Upper-jaw half of adjustable pipe pliers, holding the pivot in six settings. Datum: pivot in setting four; x along the handles, z up from this half's back. Settings: 9.5 mm apart on a line at −18° to x, from −28.5 to +19. An 8.3 mm rivet slides there, its head at z −0.1; the other half's 11.2 mm hub is at z 4.8, its seat at z 7.5. Its tongue (4.2 mm wide, inner radius 18.1 mm, 188° to 222° from the line) ends at z 5.4, leaning 5° inward. Its stop lug touches 20.5 mm along, −6.5 mm across. In setting one its jaw tip is at (−73, −37), tooth line at 63°, z 1.4 to 13.6. A 1.2 mm TPE grip is moulded over this half's handle from x 61. The other grip's near side: y −3 to −12; leave 12 mm for fingers. Loads: handle 500 N at 190 mm, tongue 3.2 kN, lug 4.7 kN. Wet use; 100,000 yearly.

Six settings must hold 3.2 kN by shape, so the shank carries six curved grooves beside a closed slot. The half is forged in 42CrMo4, milled, broached and hardened to 50 HRC.

The shank is 4.7 mm thick, which leaves 0.1 mm to the rivet's head and to the hub. The 8.5 mm slot runs 0.5 mm past the end settings, so the ribs, not the slot's end, take the load along the slot. The ribs rise to z 7.4 and overlap the tongue by 2 mm. Their loaded flanks are undercut 5° to match its lean, and curve to 16.5 mm so that it bears away from their inner corners.

Each wider setting brings the handles 2.9 mm closer. The stop ledge rises 2° toward the handle to make up for it.

The jaw is 12.2 mm thick, level with its partner. Its toothed flat falls 3° from the tip, so the tips meet first; a toothed V behind it takes pipe.

The part in CadQuery (millimetres):

```python
"""Groove half."""

import cadquery as cq
from math import atan2, copysign, cos, hypot, radians, sin, sqrt, tan

DRAFT, PAD_DRAFT = 5, 15
EDGE = 1  # radius of the forged edges
STOCK = 1.2  # on the faces that are milled
JOINT = 12.2  # over both halves; the jaws are as thick
PAD_RISE = 1.4  # the jaws stand this far above the joint
JAW_TOP = JOINT + PAD_RISE
WEB = 4.7  # thickness of the groove half's shank
RIB_TOP = 7.4
PLAY = 0.1  # at the seat and hub, at the tongue's flank and under the rivet's head
CHEEK = 8  # forged inner face of the tongue half
NECK = 7  # thickness of both handles at the grips' collars
GROOVE_PARTING = 3.5
SLOT_ANGLE = -18  # to the handles
SLOT_PLANE = cq.Plane.XY().rotated((0, 0, SLOT_ANGLE))
SLOT_WIDTH, SHANK_WIDTH = 8.5, 30.5
STEPS, PITCH = 6, 9.5
SET_STEP = 3  # counted from 0, the narrowest
PIVOTS = [(step - SET_STEP) * PITCH for step in range(STEPS)]
SLOT_MIDDLE, TRAVEL = (PIVOTS[0] + PIVOTS[-1]) / 2, PIVOTS[-1] - PIVOTS[0]
OVERTRAVEL = 0.5  # of the slot at each end, so that the tongue takes the load and not the rivet
SHANK_SIDE = SHANK_WIDTH / 2
RIB_END = -6.3
GROOVE_IN, GROOVE_FOOT = 18, 22  # radii of each groove: its loaded flank at the top of its mouth, its sloping back at the floor
BACK_SLOPE, END_BEVEL = 30, 1.2  # of the ribs' backs, and how far down their inner ends slope likewise
UNDERCUT = 5  # of the loaded flanks
ROOT_RADIUS, FLANK_RADIUS = 0.5, 0.7  # at the foot of all milled walls, and of the ribs' loaded flanks
LEAN = tan(radians(UNDERCUT))
CROWN, CROWN_ANGLE = 1.5, 235  # how much tighter than its groove each loaded flank curves, and where it touches the groove's radius, in degrees from the slot
CROWN_ALONG, CROWN_ACROSS = CROWN * cos(radians(CROWN_ANGLE)), CROWN * sin(radians(CROWN_ANGLE))
FLANK_TOP = GROOVE_IN - CROWN
FLANK_ROOT = FLANK_TOP - (RIB_TOP - WEB) * LEAN
GROOVE_OUT = GROOVE_FOOT + (RIB_TOP - WEB) * tan(radians(BACK_SLOPE))
TONGUE_WIDTH = 4.2
TONGUE_ROOT = GROOVE_IN + PLAY + (CHEEK - RIB_TOP) * LEAN
TONGUE_RADIUS = TONGUE_ROOT + TONGUE_WIDTH / 2
STOP_ALONG, STOP_ACROSS = 20.5, -6.5  # where the other half's lug touches the ledge in the set step
LEDGE_SLOPE = 2
LEDGE_FROM, LEDGE_TO = -39, 25  # its milled face, measured from the stop; it trims two ribs to clear the lug
PARALLEL = 6  # opening of the handles, in degrees, at which the jaws' flats are parallel
JAW_ANGLE = 63
JAW_TIP = (-73, -37)
FALL = tan(radians(PARALLEL / 2))  # each flat falls away from its tip, so that the tips close first
UPPER_CREST = [(-3, 0, 0), (1, 0, 9), (11.5, 10.5 * FALL, 5), (24, 5.5, 4), (32.5, 1.5, 0), (39.5, 1.5, 0)]
TOOTH_ROOT = 0.35  # root radius as a share of the pitch
HANDLE_INSET, HANDLE_LEAN = 0.1, 7
GROOVE_COLLAR = 61
GROOVE_HANDLE = [(GROOVE_COLLAR, -26.5, 15, NECK), (68, -27.5, 13.5, 9.5), (76, -28.5, 12.5, 11.5), (84, -29.5, 12, 12), (94, -30.5, 12, 12), (108, -32, 11.5, 12),
                 (124, -33.5, 11, 12), (141, -35, 11, 12), (162, -36.5, 10.5, 12), (180, -37, 10, 12), (196, -37, 9.5, 12), (210, -36.5, 8.5, 12)]
STEEL_END = [(4.5, 0.85), (7.5, 0.55), (9.5, 0.2)]  # past the last row: (distance, scale of its section)
END_DROOP = -0.03


def on_slot(along, across, radius=0):
    """A corner given along and across the slot."""
    a = radians(SLOT_ANGLE)
    return along * cos(a) - across * sin(a), along * sin(a) + across * cos(a), radius


GROOVE_OUTLINE = [(63, -34.5, 0), (63, -19.5, 0), (53, -14.5, 40), on_slot(16, SHANK_SIDE, 40), on_slot(-64.5, SHANK_SIDE, 33),
                  (-82.5, -10, 60), (-76.5, -36.5, 2), (-71, -38, 2), (-66, -27, 5), (-65.5, -14.5, 3), (-58.5, -9.5, 4), (-55.5, -4, 2),
                  on_slot(-57, -SHANK_SIDE, 2), on_slot(56, -SHANK_SIDE, 50)]
GROOVE_SIDE = [(-85, PAD_RISE, 0), (-66, PAD_RISE, 10), (-57, 0, 10),  # the back
               (GROOVE_COLLAR + 0.5, 0, 0), (GROOVE_COLLAR + 1, GROOVE_PARTING, 0), (GROOVE_COLLAR + 0.5, 7.5, 0), (51.5, WEB, 4),
               (-43.5, WEB, 1.5), (-45.5, RIB_TOP, 1.5), (-55.5, RIB_TOP, 1), (-68, JOINT, 25), (-85, JOINT, 0)]
UPPER_PAD = [(-81, -45, 0), (-50, -45, 0), (-50, -6.5, 0), (-67, 2.5, 4), (-81, -8.5, 0)]
RIB_BAR = [on_slot(-48, RIB_END + 1.5, 2), on_slot(-48, -15, 2), on_slot(43, -15, 1.5), on_slot(39.5, RIB_END + 1.5, 2)]


def rounded(workplane, corners, inset=0):
    """A polygon with a radius at each corner; an inset moves its sides inward if it runs counterclockwise."""
    points = [cq.Vector(x, y, 0) for x, y, _ in corners]
    sketch = workplane
    for i, (_, _, radius) in enumerate(corners):
        before = (points[i] - points[i - 1]).normalized()
        after = (points[(i + 1) % len(points)] - points[i]).normalized()
        half_turn = atan2(before.cross(after).z, before.dot(after)) / 2
        along = before + after
        corner = points[i] + cq.Vector(-along.y, along.x, 0) * (inset / (1 + before.dot(after)))
        if radius:
            radius -= inset * copysign(1, half_turn)
        start = corner - before * (radius * tan(abs(half_turn)))
        sketch = sketch.lineTo(start.x, start.y) if i else sketch.moveTo(start.x, start.y)
        if radius:
            middle = corner + (after - before).normalized() * (radius * (1 / cos(half_turn) - 1))
            end = corner + after * (radius * tan(abs(half_turn)))
            sketch = sketch.threePointArc((middle.x, middle.y), (end.x, end.y))
    return sketch.close()


def drafted(corners, start, end, angle=DRAFT):
    """A plan drawn out from one level to another, narrowing by the angle."""
    inset = abs(end - start) * tan(radians(angle))
    near = rounded(cq.Workplane("XY", origin=(0, 0, start)), corners).val()
    far = rounded(cq.Workplane("XY", origin=(0, 0, end)), corners, inset).val()
    return cq.Workplane(obj=cq.Solid.makeLoft([near, far], True))


def head(outline, side, parting, pad, pad_level):
    """A side view with the jaw's pad on it, trimmed to the drafted outline, its edges rounded."""
    core = drafted(outline, parting, -STOCK).union(drafted(outline, parting, JAW_TOP + STOCK))
    body = (
        rounded(cq.Workplane("XZ"), side)
        .extrude(60, both=True)
        .union(drafted(pad, pad_level, parting, -PAD_DRAFT))
        .intersect(core)
    )
    walls = body.faces().filter(lambda face: abs(abs(face.normalAt().z) - sin(radians(DRAFT))) < 0.001).edges().vals()
    flats = body.faces().filter(lambda face: abs(face.normalAt().z) > 0.5).edges()
    return flats.filter(lambda edge: any(edge.isSame(wall) for wall in walls)).fillet(EDGE)


def boss(corners, parting, level):
    """A forged boss with a rounded top."""
    return drafted(corners, parting, level).faces(">Z").edges().fillet(EDGE)


def handle_section(middle, width, thickness):
    """A rounded bar that leans in from its widest line."""
    w, t, corner = width / 2, thickness / 2, thickness / 5
    flat = w - t * tan(radians(HANDLE_LEAN))
    corners = [(w, 0, 2 * t), (flat, t, corner), (-flat, t, corner), (-w, 0, 2 * t), (-flat, -t, corner), (flat, -t, corner)]
    return rounded(cq.Workplane("YZ", origin=middle), corners).val()


def handle(rows, end):
    """A loft through the rows, and its rounded end."""
    bar = [handle_section((x, y, HANDLE_INSET + thickness / 2), width, thickness) for x, y, width, thickness in rows]
    x, y, width, thickness = rows[-1]
    tip = [handle_section((x + beyond, y + beyond * END_DROOP, JOINT / 2), width * size, thickness * size)
           for beyond, size in [(0, 1), *end]]
    return cq.Workplane(obj=cq.Solid.makeLoft(bar)).union(cq.Workplane(obj=cq.Solid.makeLoft(tip)))


def tooth_line(crest):
    """Corners of the upper jaw's 90 degree teeth."""
    corners = []
    for (u0, v0, teeth), (u1, v1, _) in zip(crest, crest[1:]):
        corners.append((u0, v0, 0))
        for tooth in range(teeth):
            du, dv = (u1 - u0) / teeth, (v1 - v0) / teeth
            u, v = u0 + (tooth + 0.5) * du, v0 + (tooth + 0.5) * dv
            corners.append((u - dv / 2, v + du / 2, TOOTH_ROOT * hypot(du, dv)))
            if tooth < teeth - 1:
                corners.append((u + du / 2, v + dv / 2, 0))
    return corners + [(*crest[-1][:2], 0), (crest[-1][0], -3, 0), (crest[0][0], -8, 0)]


# Ribs and ledge are forged as one bar, with stock to mill
half = (
    head(GROOVE_OUTLINE, GROOVE_SIDE, GROOVE_PARTING, UPPER_PAD, JAW_TOP)
    .union(boss(RIB_BAR, GROOVE_PARTING, RIB_TOP + STOCK))
    .union(handle(GROOVE_HANDLE, STEEL_END))
)

# Top of the ribs and the ledge
half = half.cut(
    cq.Workplane(SLOT_PLANE).workplane(offset=RIB_TOP).rect(2 * (TRAVEL + STOCK), SHANK_WIDTH).extrude(STOCK)
)

# Plain side of the shank: the ledge's stop face and the bevelled ends of the ribs
chord = sqrt(TONGUE_RADIUS**2 - RIB_END**2)
ledge = (
    cq.Workplane(SLOT_PLANE)
    .transformed(offset=(STOP_ALONG, STOP_ACROSS, WEB), rotate=(0, 0, LEDGE_SLOPE))
    .moveTo(LEDGE_FROM, 0)
    .rect(LEDGE_TO - LEDGE_FROM, GROOVE_FOOT, centered=False)
    .extrude(RIB_TOP - WEB)
)
bay = (
    cq.Workplane(SLOT_PLANE)
    .workplane(offset=WEB)
    .moveTo(PIVOTS[0] - chord, RIB_END)
    .threePointArc((PIVOTS[0], TONGUE_RADIUS), (PIVOTS[0] + chord, RIB_END))
    .close()
    .extrude(RIB_TOP - WEB)
    .union(ledge)
    .faces("<Z")
    .edges()
    .fillet(ROOT_RADIUS)
)
bevel = (
    cq.Workplane(cq.Plane(on_slot(PIVOTS[0] - TONGUE_RADIUS, RIB_END), xDir=on_slot(0, 1), normal=on_slot(1, 0)))
    .polyline([(0, RIB_TOP - END_BEVEL), (0, RIB_TOP), (-END_BEVEL * tan(radians(BACK_SLOPE)), RIB_TOP)])
    .close()
    .extrude(SET_STEP * PITCH)
)
half = half.cut(bay).cut(bevel)

# One groove about each pivot position, and its crowned, undercut flank; the back of the first runs on as the curved shoulder
within = GROOVE_IN + 1
groove = [(within, WEB, 0), (GROOVE_FOOT, WEB, ROOT_RADIUS), (GROOVE_OUT, RIB_TOP, 0), (within, RIB_TOP, 0)]
flank = [(FLANK_ROOT, WEB, FLANK_RADIUS), (within, WEB, 0), (within, RIB_TOP, 0), (FLANK_TOP, RIB_TOP, 0)]
for pivot in PIVOTS:
    for section, centre, arc in ((groove, on_slot(pivot, 0), 180 if pivot == PIVOTS[0] else 90),
                                 (flank, on_slot(pivot + CROWN_ALONG, CROWN_ACROSS), 90)):
        plane = cq.Plane(centre, xDir=on_slot(0, -1), normal=on_slot(-1, 0))
        half = half.cut(rounded(cq.Workplane(plane), section).revolve(arc, (0, 0, 0), (0, -1, 0)))

half = half.cut(
    cq.Workplane(SLOT_PLANE)
    .moveTo(SLOT_MIDDLE, 0)
    .slot2D(TRAVEL + 2 * OVERTRAVEL + SLOT_WIDTH, SLOT_WIDTH)
    .extrude(WEB)
)

# What the broach takes from the upper jaw
jaw = cq.Workplane("XY").transformed(offset=(*JAW_TIP, 0), rotate=(0, 0, JAW_ANGLE))
half = half.cut(rounded(jaw, tooth_line(UPPER_CREST)).extrude(JAW_TOP))

result = half
```
